- Keeps the soldered side of a 48 V control board from touching the steel panel in front of it.
- Datum: the middle of the panel's lower edge, seen from inside the tray; x right, heights up.
- The panel's inner face is flat from height 2.4 to 41.2. The board stands 6.8 mm off it, between heights 7 and 41.
- Soldered pins reach out to x 161.8.
- On the panel, a leaf spring begins at x −166.8 and a latch spacer at x 168.
- Standoffs, 4.2 across, at (119, 24), (43, 35), (−17, 13), (−85, 35), (−153, 13).
- Lamps shine through 3.3 holes at (−110, 24) and (−122, 24).
- Two steel plates, 18 × 30 and 3 thick, are welded on at x ±58.5, height 21.8. Soldered pins stand opposite both, some of them at 48 V.
- Flame class V-0; warm, dry air. 3,000 a year.

Nothing loads this part, so a film stuck to the panel is enough. I take 0.5 mm polycarbonate of class V-0, self-adhesive, cut on a steel-rule die. It leaves 6.3 mm of air to the board.

The outline is 330 × 38, from height 3 to 41. That stays on the flat of the panel, passes the last soldered pin by 3.2 mm and stops 1.8 short of the nearest leaf spring. The corners are rounded to 2 mm.

Holes of 5 mm clear the standoffs by 0.4 all round and leave the lamps free. Two windows, 19 × 31, let the film lie flat round the welded plates. Those plates stay bare, 3.8 mm from the board, with live pins opposite them, so the pin ends there must be cut to stand out 2 mm at most. That leaves 1.8 mm of air, which is ample for 48 V.

CAD program (CadQuery, mm):

```python
"""Insulator."""

import cadquery as cq

PANEL_H = 43.6
HANDLE_SPAN = 117
PLATE_W = 18
PLATE_H = 30
PLATE_R = 2
HANDLE_SCREWS = [(s * HANDLE_SPAN / 2, PANEL_H / 2) for s in (-1, 1)]
STANDOFFS = [(-119, 24), (-43, 35), (17, 13), (85, 35), (153, 13)]
LAMPS = [(110, 24), (122, 24)]
FILM_T, FILM_L, FILM_H, FILM_Z = 0.5, 330, 38, 22
FILM_HOLE, FILM_WINDOW = 5, (PLATE_W + 1, PLATE_H + 1, PLATE_R)


def on_face(places):
    """Places as seen from outside the panel, mirrored to x as seen from inside."""
    return [(-y, z) for y, z in places]


film = (
    cq.Workplane("XY")
    .center(0, FILM_Z)
    .rect(FILM_L, FILM_H)
    .extrude(FILM_T)
    .edges("|Z")
    .fillet(2)
)

holes = (
    cq.Workplane("XY")
    .pushPoints(on_face(STANDOFFS + LAMPS))
    .circle(FILM_HOLE / 2)
    .extrude(FILM_T)
)

window_w, window_h, window_r = FILM_WINDOW
windows = (
    cq.Workplane("XY")
    .pushPoints(on_face(HANDLE_SCREWS))
    .rect(window_w, window_h)
    .extrude(FILM_T)
    .edges("|Z")
    .fillet(window_r)
)

result = film.cut(holes).cut(windows)
```
